The relay in our 63 A mains protector is assembled in an open tray, and this part closes it. It also carries one end of the rocker's pivot and keeps the loose parts inside from moving. Datum is the pivot axis; heights in mm from the relay's mid-plane.

- Tray: rim at 6.5, 39 x 32 outside, opening 37.2 x 30.2, centred on the pivot.
- Rocker: a 1.8 mm pin reaching up to 7.4, with a 2.0 mm shoulder at 6.3. The rocker must turn freely.
- Magnet yokes: two upright plates with edges at 5.0. They run from 14.3 below the axis to 0.8 above it, and lie 12.5 to 14.0 to either side.
- Copper bars: edges at 5.9 where they pass the tray's two end walls, in slots open at the rim.
- Housing wall: at 7.7.

Contacts arc inside, and the bars run warm. We need 200,000 a year.

Only 1.2 mm lies between the tray's rim and the housing wall, so the lid is a flat plate 1 mm thick, 39 x 32 mm like the tray. It is injection moulded in flame-retardant PBT with 30% glass, which stays stiff at that thickness near warm bars and bears the arcs. All its features point one way, along the mould's opening.

A ring 1 mm wide and 0.5 mm deep enters the tray's opening with 0.1 mm of play all round. This lines up the pivot hole with the one in the tray. The ring's lower face stands at 6.0 mm, 0.1 mm above the copper bars, so they can't rise out of their open slots.

Two pads, 1.4 x 15 mm and 1.5 mm high, reach down to the yokes' edges at 5.0 mm and hold the motor in the tray. The lid itself is glued to the tray's rim.

The pivot hole is 2.0 mm for the 1.8 mm pin and goes right through. The pin's shoulder stands 0.2 mm below the plate, but at 2.0 mm it is as wide as the hole and has no ledge to stop on. Once the rocker slides up by 0.2 mm, the shoulder can enter the hole and jam, so the rocker is not sure to turn freely. Before the parts are made, the rocker's shoulder must be widened to 3.0 mm, which gives it a ledge of 0.5 mm all round; the same goes for its other end, in the tray's 2.0 mm hole. The model below shows only the lid, so it doesn't include this change to the rocker.

The part in FreeCAD (millimetres):

```python
"""Relay lid."""

import math

import FreeCAD as App
import Part
from FreeCAD import Vector

DRAFT = 0.5
PLAY = 0.2
TERM_X = 11
TONGUE_W = 6.6
RELAY_X = 8.4
RELAY_L = 37
RELAY_W = 30
RELAY_H = 13
RELAY_WALL = 1
COIL_Y = -9.7
COIL_L = 20.2
CHEEK_T = 2.4
YOKE_TAIL = 4.6
STEEL_W = 10
PIVOT_D = 2
STRAP_W = 2 * (TERM_X + TONGUE_W / 2 - RELAY_X)
BOBBIN_HALF = COIL_L / 2 + CHEEK_T
YOKE_PADS = [(s * (BOBBIN_HALF + 0.9), (COIL_Y - YOKE_TAIL) / 2) for s in (-1, 1)]


def outline(place, w, l, z, r=0):
    """Level rectangle, w x l around place, with corners of radius r."""
    x, y = place
    corners = [(1, 1), (-1, 1), (-1, -1), (1, -1)]
    if not r:
        points = [Vector(x + i * w / 2, y + j * l / 2, z) for i, j in corners]
        return Part.makePolygon(points + points[:1])
    arcs = []
    for n, (i, j) in enumerate(corners):
        center = Vector(x + i * (w / 2 - r), y + j * (l / 2 - r), z)
        arcs.append(Part.makeCircle(r, center, Vector(0, 0, 1), 90 * n, 90 * n + 90))
    edges = []
    for n, arc in enumerate(arcs):
        before = arcs[n - 1]
        start = before.valueAt(before.LastParameter)
        end = arc.valueAt(arc.FirstParameter)
        edges += [Part.makeLine(start, end), arc]
    return Part.Wire(edges)


def rib(place, w, l, start, end, r=0):
    """Moulded block or pocket, w x l at z = start, drafted toward z = end."""
    d = abs(end - start) * math.tan(math.radians(DRAFT))
    foot = outline(place, w, l, start, r)
    tip = outline(place, w - 2 * d, l - 2 * d, end, r - d if r else 0)
    return Part.makeLoft([foot, tip], True, True)


rim = RELAY_H / 2
lid = rib((0, 0), RELAY_L, RELAY_W, rim, (STRAP_W + PLAY) / 2, 0.4)  # this spigot also holds the bars down
lid = lid.cut(rib((0, 0), RELAY_L - 2, RELAY_W - 2, STRAP_W / 2, rim, 0.4))
lid = lid.fuse(rib((0, 0), RELAY_L + 2 * RELAY_WALL, RELAY_W + 2 * RELAY_WALL, rim, rim + RELAY_WALL, 1))
lid = lid.multiFuse([rib(p, 1.4, 15, rim, STEEL_W / 2) for p in YOKE_PADS]).removeSplitter()
lid = lid.cut(Part.makeCylinder(PIVOT_D / 2, RELAY_H))

result = lid
Part.show(result)
```
